- Carries a motor's rotor and drives the first planetary stage of a robot joint: 1.6 N m peak, 3,000 rpm, reversing.
- Datum: the shaft's front end. Another gear turns on the same axis 0.3 mm ahead of it.
- Three planets, module 0.6, 20°, 27 teeth, 5 mm wide, mesh from about 0 to 5.2 mm on a 27 mm circle. The shaft's gear has 18 teeth.
- The shaft enters from the rear through a 12.8 mm bore.
- Two ball bearings, 8 × 16 × 5 mm, sit at 12.2 to 17.2 mm and 22.4 to 27.4 mm. A spring pushes the rear one forward.
- The aluminium rotor hub fills the space between them, with an 8 mm bore and a keyway for a 2 × 2 × 4 mm key.
- A 6 × 2.5 mm disc magnet sits centred on the rear end, from 26.6 mm, and is read by a sensor behind.
- Greased at the front, dry at the rear. 1,000 a year.

Gear and shaft are one piece, since a separate gear with a 9.3 mm root circle would have little wall left round an 8 mm shaft. The piece is turned from 16MnCr5, hobbed and case-hardened, and its journal is ground.

The neck behind the teeth is 9.2 mm, just under the root circle, so the hob runs out freely. It ends in the shoulder for the front bearing. From there one 8 mm journal takes bearing, hub and bearing in a row. A grinding wheel can't leave a sharp corner at that shoulder, and the bearing's own corner clears a radius of only about 0.2 mm: a larger one would hold the bearing off its shoulder. So the journal has a relief groove there, 1 mm wide and 0.1 mm deep, in which the wheel runs out. The front bearing keeps 4 mm of its 5 mm seat.

The key seat is 1.2 mm deep. At peak the key presses with 1.6 / 0.0034 = 470 N on about 1.07 × 2 mm of flank, or 220 MPa, which suits hardened steel.

A 5.5 mm bore, 11 mm deep from the front, saves mass and stops before the bearings. It leaves 1.9 mm of wall under the teeth. A recess 0.8 mm deep centres the magnet at the rear.

The part in FreeCAD (millimetres):

```python
"""Sun gear shaft."""

import math
import FreeCAD as App
import Part
from FreeCAD import Vector

LEAD = 0.3
DRILL_POINT = 140
ROTOR_BEARING = (8, 16, 5)
JOURNAL_PRESS = 0.005
MODULE, PRESSURE_ANGLE = 0.6, 20
BACKLASH = 0.018
SUN_TEETH = 18
SUN_D = MODULE * (SUN_TEETH + 2)
Z_INPUT_RING, INPUT_RING_L = 22.2, 5.5
Z_FRONT_BEARING, Z_REAR_BEARING = 34.4, 44.6
Z_ROTOR_HUB = Z_FRONT_BEARING + ROTOR_BEARING[2]
Z_SHAFT_END = Z_REAR_BEARING + ROTOR_BEARING[2]
SHAFT_NECK_D, SHAFT_BORE, SHAFT_BORE_DEPTH, KEY_W, KEY_L, KEY_SUNK = 9.2, 5.5, 11, 2, 4, 1.2
Z_KEY = (Z_ROTOR_HUB + Z_REAR_BEARING) / 2
SENSOR_MAGNET_D = 6
SENSOR_MAGNET_SUNK = 0.8


def polar(d, angle):
    """The point at that angle on a circle of diameter d."""
    return Vector(d / 2 * math.cos(math.radians(angle)), d / 2 * math.sin(math.radians(angle)), 0)


def measured_from(station, corners):
    """A section in the piece's own coordinates."""
    return [(c[0], c[1] - station, c[2] if len(c) > 2 else 0) for c in corners]


def chamfered(corners):
    """A section's outline as (radius, z), its chamfers cut."""
    points, outline = [Vector(d / 2, z, 0) for d, z, _ in corners], []
    for k, (p, (_, _, c)) in enumerate(zip(points, corners)):
        ends = [p + (q - p).normalize() * c for q in (points[k - 1], points[(k + 1) % len(points)])] if c else [p]
        outline += [(q.x, q.y) for q in ends]
    return outline


def revolved(corners):
    """The section turned about z, its seam at +y, between two teeth."""
    points = [Vector(0, r, z) for r, z in chamfered(corners)]
    half = Part.Face(Part.makePolygon(points + points[:1]))
    return half.revolve(Vector(0, 0, 0), Vector(0, 0, 1), 360)


def drilled(d, depth):
    """What a drill takes out along +z."""
    point = d / 2 / math.tan(math.radians(DRILL_POINT / 2))
    return revolved([(0, 0, 0), (d, 0, 0), (d, depth, 0), (0, depth + point, 0)])


def tooth_arcs(teeth, thinned, addendum, dedendum):
    """The outline of a spur gear as arcs of three points each: involute flanks, tips and round roots. A tooth lies on +x."""
    pitch_d, alpha = MODULE * teeth, math.radians(PRESSURE_ANGLE)
    base_d, tip_d, root_d = pitch_d * math.cos(alpha), pitch_d + 2 * MODULE * addendum, pitch_d - 2 * MODULE * dedendum
    involute = lambda a: math.tan(a) - a
    half = lambda d: math.degrees((math.pi * MODULE / 2 - thinned) / pitch_d + involute(alpha) - involute(math.acos(base_d / d)))
    foot_d, step, arcs = max(base_d, root_d + MODULE / 3), 360 / teeth, []
    flank = (foot_d, foot_d + 0.4 * (tip_d - foot_d), tip_d)
    for a in (k * step for k in range(teeth)):
        arcs += [[polar(d, a - half(d)) for d in flank],
                 [polar(tip_d, a + side * half(tip_d)) for side in (-1, 0, 1)],
                 [polar(d, a + half(d)) for d in reversed(flank)],
                 [polar(foot_d, a + half(foot_d)), polar(root_d, a + step / 2), polar(foot_d, a + step - half(foot_d))]]
    return arcs


def toothed(arcs):
    return Part.Face(Part.Wire([Part.Arc(*arc).toShape() for arc in arcs]))


def spur_arcs(teeth, backlash):
    return tooth_arcs(teeth, backlash, 1, 1.25)


Z_RING_FLOOR = Z_INPUT_RING + INPUT_RING_L
MAGNET_SEAT_D, JOURNAL_D = SENSOR_MAGNET_D + 0.05, ROTOR_BEARING[0] + JOURNAL_PRESS
RELIEF_D, RELIEF_W = JOURNAL_D - 0.2, 1  # the grinding wheel runs out in this groove, at the front bearing's shoulder
SUN_SHAFT = measured_from(Z_INPUT_RING, [
    (0, Z_INPUT_RING), (SUN_D, Z_INPUT_RING, LEAD), (SUN_D, Z_RING_FLOOR, LEAD), (SHAFT_NECK_D, Z_RING_FLOOR), (SHAFT_NECK_D, Z_FRONT_BEARING),
    (RELIEF_D, Z_FRONT_BEARING), (RELIEF_D, Z_FRONT_BEARING + RELIEF_W), (JOURNAL_D, Z_FRONT_BEARING + RELIEF_W),
    (JOURNAL_D, Z_SHAFT_END, LEAD), (MAGNET_SEAT_D, Z_SHAFT_END),
    (MAGNET_SEAT_D, Z_SHAFT_END - SENSOR_MAGNET_SUNK), (0, Z_SHAFT_END - SENSOR_MAGNET_SUNK)])
KEY_FLOOR = ROTOR_BEARING[0] / 2 - KEY_SUNK

shaft = revolved(SUN_SHAFT)

gear = toothed(spur_arcs(SUN_TEETH, BACKLASH)).extrude(Vector(0, 0, INPUT_RING_L))
shaft = shaft.cut(Part.makeCylinder(SUN_D, INPUT_RING_L).cut(gear))

key_r = KEY_W / 2
key_low = Z_KEY - Z_INPUT_RING - (KEY_L - KEY_W) / 2
key_high = Z_KEY - Z_INPUT_RING + (KEY_L - KEY_W) / 2
a, b = Vector(KEY_FLOOR, key_r, key_low), Vector(KEY_FLOOR, key_r, key_high)
c, d = Vector(KEY_FLOOR, -key_r, key_high), Vector(KEY_FLOOR, -key_r, key_low)
slot = Part.Wire([
    Part.LineSegment(a, b).toShape(),
    Part.Arc(b, Vector(KEY_FLOOR, 0, key_high + key_r), c).toShape(),
    Part.LineSegment(c, d).toShape(),
    Part.Arc(d, Vector(KEY_FLOOR, 0, key_low - key_r), a).toShape()])
shaft = shaft.cut(Part.Face(slot).extrude(Vector(KEY_W, 0, 0)))

shaft = shaft.cut(drilled(SHAFT_BORE, SHAFT_BORE_DEPTH))

result = shaft
Part.show(result)
```
